Close the frame's rear opening below the electrical cabinet, and carry the air and oil units outside it. Positions are (y, z) in mm, from the machine's middle and the floor.

The opening spans y ±700 and runs up from z 235 behind the cabinet, which starts at z 810. Its flat cast rim reaches y ±780 and z 160.

- Oil pumps, 4 kg full: (-565, 450), (612, 490); M5 at y ±60, 15 below
- Lubricators, 1 kg: (-685, 440), (488, 482); M5 12 and 42 below; 12 mm fitting at y +22, 27 below
- Regulator: (367, 607); M5 19 above and below; G1/8 port at y +5.5
- Slurry bulkhead, 35 mm body: (-510, 640); three M5 on 66
- Drain hose, fitted first, 47 mm radius over its clip: (-235, 398)
- Lead bushes, 22 mm: (308, 615), (507, 270), (-173, 281), (-630, 262)

Thirty a year.

The rim is flat and so are the backs of the units, so a flat sheet will do. I take 2 mm DC01, laser-cut with all its holes and powder-coated. It laps over the rim by 38 mm at the sides and 35 mm below, and ends 2 mm under the cabinet.

Six M8 screws hold it, four along the bottom and one at each upper corner. There is no rim along the top, because the opening runs on behind the cabinet. That edge is therefore free over 1440 mm, which is the panel's weak spot. It helps that the pumps hang near the sides, 155 and 108 mm from the outer screws.

The drain's hole is 100 mm wide, so that the panel passes over the hose with its clip on. The bulkhead's hole is 36 mm for its 35 mm body, and the lubricators' fittings pass through 14 mm. There are also a spare 22 mm hole with two M4 threads for a blank plate, and four small spare holes.

The model, in CadQuery:

```python
"""Rear panel."""

import math
import cadquery as cq

SHEET = 2
FRAME_L = 930
PANEL_HALF, PANEL_Z = 738, (200, 808)
LUBRICATORS = [(-685, 440), (488, 482)]  # y and z of the body's top
LUBE_PUMPS = [(-565, 450), (612, 490)]  # y and z of the deck
REGULATOR = (367, 607)
BULKHEAD = (-510, 640)
PANEL_GROMMETS, BLANK_PLATE = [(308, 615), (507, 270), (-173, 281), (-630, 262)], (-486, 268)
SPARE_HOLES = (225, 245), (253, 291)
DRAIN_Y = -235
DRAIN_OUT_Z = 398
CLEARANCE = {5: 5.5, 8: 9}


def polar(radius, angle):
    return radius * math.cos(math.radians(angle)), radius * math.sin(math.radians(angle))


def corners(us, vs):
    return [(us[0], vs[0]), (us[1], vs[0]), (us[1], vs[1]), (us[0], vs[1])]


def around(places, offsets):
    """The y and z of a pattern of offsets repeated at each place."""
    return [(y + u, z + v) for y, z in places for u, v in offsets]


MIST_OUTLET = (22, -27)
REAR_PANEL_SCREWS = [(-427, 218), (279, 218), *corners((-720, 720), (218, 785))]
LUBRICATOR_SCREWS = around(LUBRICATORS, [(0, -12), (0, -42)])
LUBE_PUMP_SCREWS = around(LUBE_PUMPS, [(-60, -15), (60, -15)])
REGULATOR_SCREWS = around([REGULATOR], [(0, -19), (0, 19)])
BULKHEAD_SCREWS = around([BULKHEAD], [polar(66 / 2, angle) for angle in (90, 210, 330)])
BLANK_SCREWS = around([BLANK_PLATE], [(0, -21), (0, 21)])

panel = (
    cq.Workplane("YZ", origin=(FRAME_L, 0, 0))
    .center(0, sum(PANEL_Z) / 2)
    .rect(2 * PANEL_HALF, PANEL_Z[1] - PANEL_Z[0])
    .extrude(SHEET)
    .edges("|X")
    .fillet(4)
)

for d, points in (
    (100, [(DRAIN_Y, DRAIN_OUT_Z)]),
    (22, PANEL_GROMMETS),
    (36, [BULKHEAD]),
    (22, [BLANK_PLATE, REGULATOR]),
    (4.5, corners(*SPARE_HOLES)),
    (14, around(LUBRICATORS, [MIST_OUTLET])),  # behind the lubricators
    (CLEARANCE[8], REAR_PANEL_SCREWS),
    (CLEARANCE[5], LUBRICATOR_SCREWS + LUBE_PUMP_SCREWS + REGULATOR_SCREWS + BULKHEAD_SCREWS),
    (4, BLANK_SCREWS),  # tapped M4
):
    holes = cq.Workplane("YZ", origin=(FRAME_L, 0, 0)).pushPoints(points).circle(d / 2).extrude(SHEET)
    panel = panel.cut(holes)

result = panel
```
